This cover closes the front of an air nipper and carries its two blades. Heights are from the cylinder's axis; depths run forward from the flat plate it is mounted on.
- Mounting: four countersunk M3 screws on 17.5 × 25 mm, centred on the axis, into a body 24 mm wide.
- Blades: pivot at height 22, on a headed 6 mm pin that a countersunk M3 screw from the front pulls against the cover's inner face. They fill the depth from 1.05 to 6.55 mm and need 0.05 mm of play at front and back, which the pin's shank sets. Their tails hang down to height −3.5 and swing out to 8.6 mm from centre.
- At each cut the tails press forward on the cover at axis height, 98 N each, while sliding sideways.
- Two cam horns come through the front at either side. They lie within a 17 mm circle, at least 5.1 mm from centre.
- Above height 32 the blades must be free.
- Greased; air must escape. 3,000 a year.

A shallow channel with an ear suits one blank of 1.6 mm DC01, laser-cut and bent. It is 8.2 mm deep, which puts the inner face at 6.6 mm, 0.05 mm from the blades. They hang on the pin from that face, so their play doesn't depend on how closely the depth is bent. The side flanges leave 20.8 mm inside for the tails.

Two half-moon windows on a 19.4 mm circle let the horns through and the air out. The bar left between them is 8.6 mm wide, clears the horns by 0.8 mm and takes the tails' thrust. With its ends held it sees 196 × 17.4/8 / 3.7 = about 115 MPa.

The ear has a top of R6.6 round the pivot and ends at height 28.6, below the free zone. Short tabs continue the flanges up its flanks.

Windows and corner countersinks lie at the bends, so they are milled after bending. The cover is then case-hardened, because the tails slide on it, and plated.

The part in FreeCAD (millimetres):

```python
"""Front cover. Y = 0 is the cylinder's axis; Z = 0 is the cover's front face and Z runs back to the plate at 8.2, against the brief's depths."""

import FreeCAD as App
import Part
from FreeCAD import Vector
from math import atan2, cos, pi, radians, sin, sqrt, tan

PIVOT_Y = 22  # jaw pivot above the cylinder's axis
SHEET = 1.6
BEND_R = 0.8
BEND_OUT = BEND_R + SHEET
RELIEF = 0.5
BARREL_W = 24
BARREL_TOP = 15.5
SCREW_PITCH_X, SCREW_PITCH_Y = 17.5, 25
COVER_DEEP = 8.2
COVER_SHOULDER = 15.3
EAR_R, EAR_FLANK = 6.6, 32
EAR_FOOT = 10.5
TAB_L = 2.2
WINDOW_D, WINDOW_BAR, WINDOW_R = 19.4, 8.6, 0.8
COVER_HOLE = 3.2
CSK_HEAD = {2: 3.8, 3: 5.6}
CSK_D = CSK_HEAD[3]
CORNERS = [(sx * SCREW_PITCH_X / 2, sy * SCREW_PITCH_Y / 2) for sy in (1, -1) for sx in (1, -1)]


def windows(d, bar, corner):
    """Two half-moons for the cam's horns, with a bar between them."""
    r = d / 2
    x = bar / 2 + corner
    y = sqrt((r - corner) ** 2 - x ** 2)  # centre of the corner's round
    a = atan2(y, x)
    mid = (a + pi) / 2
    foot, rim = (bar / 2, y), (r * cos(a), r * sin(a))
    middle = (x + corner * cos(mid), y + corner * sin(mid))
    top = [Vector(px, py, 0) for px, py in (foot, middle, rim)]
    bottom = [Vector(px, -py, 0) for px, py in (rim, middle, foot)]
    half = Part.Face(Part.Wire([
        Part.Arc(*top).toShape(),
        Part.Arc(top[-1], Vector(r, 0, 0), bottom[0]).toShape(),
        Part.Arc(*bottom).toShape(),
        Part.makeLine(bottom[-1], top[0]),
    ]))
    return [half, half.rotated(Vector(0, 0, 0), Vector(0, 0, 1), 180)]


def bend(centre, radius, start, angle, leg):
    """The section of a bend about `centre`, from the direction `start` through `angle`, and of the straight leg after it."""
    at = lambda r, a: Vector(centre[0] + r * cos(radians(a)), centre[1] + r * sin(radians(a)), 0)
    end, way = start + angle, 1 if angle > 0 else -1
    on = lambda p: p + Vector(-way * leg * sin(radians(end)), way * leg * cos(radians(end)), 0)
    inner, outer = at(radius, end), at(radius + SHEET, end)
    return Part.Face(Part.Wire([
        Part.Arc(at(radius, start), at(radius, start + angle / 2), inner).toShape(),
        *Part.makePolygon([inner, on(inner), on(outer), outer]).Edges,
        Part.Arc(outer, at(radius + SHEET, start + angle / 2), at(radius + SHEET, start)).toShape(),
        Part.makeLine(at(radius + SHEET, start), at(radius, start)),
    ]))


def ear_outline():
    """Half the ear, from the shoulder to where its flank meets the round top."""
    flank, flat = radians(EAR_FLANK), BARREL_W / 2 - BEND_OUT
    x, y = EAR_R * cos(flank), PIVOT_Y + EAR_R * sin(flank)
    return [(flat, COVER_SHOULDER), (flat, COVER_SHOULDER + RELIEF), (EAR_FOOT, COVER_SHOULDER + RELIEF), (EAR_FOOT, y - (EAR_FOOT - x) / tan(flank)), (x, y)]


flat, ear = BARREL_W / 2 - BEND_OUT, ear_outline()

# face, with bend reliefs at the shoulders
outline = [(-x, y) for x, y in ear[::-1]] + [(-flat, -BARREL_TOP), (flat, -BARREL_TOP)] + ear
points = [Vector(x, y, 0) for x, y in outline]
top = Part.Arc(points[-1], Vector(0, PIVOT_Y + EAR_R, 0), points[0]).toShape()
face = Part.Face(Part.Wire(Part.makePolygon(points).Edges + [top]))
cover = face.extrude(Vector(0, 0, SHEET))

sides = []
for side in (1, -1):
    # side flange
    flange = bend((side * flat, BEND_OUT), BEND_R, -90, side * 90, COVER_DEEP - BEND_OUT)
    flange = flange.rotated(Vector(0, 0, 0), Vector(1, 0, 0), 90).translated(Vector(0, -BARREL_TOP, 0))
    sides.append(flange.extrude(Vector(0, BARREL_TOP + COVER_SHOULDER, 0)))
    # its tab, which follows the ear's flank
    tab = bend((side * flat, COVER_SHOULDER), BEND_R, 90 - side * 90, side * EAR_FLANK, TAB_L)
    tab = tab.translated(Vector(0, 0, BEND_OUT))
    sides.append(tab.extrude(Vector(0, 0, COVER_DEEP - BEND_OUT)))
cover = cover.multiFuse(sides).removeSplitter()

for window in windows(WINDOW_D, WINDOW_BAR, WINDOW_R):
    cover = cover.cut(window.extrude(Vector(0, 0, COVER_DEEP)))

for x, y in (*CORNERS, (0, PIVOT_Y)):
    hole = Part.makeCylinder(COVER_HOLE / 2, COVER_DEEP, Vector(x, y, 0))
    sink = Part.makeCone(CSK_D / 2, COVER_HOLE / 2, (CSK_D - COVER_HOLE) / 2, Vector(x, y, 0))
    cover = cover.cut(hole.fuse(sink))

result = cover.removeSplitter()
Part.show(result)
```
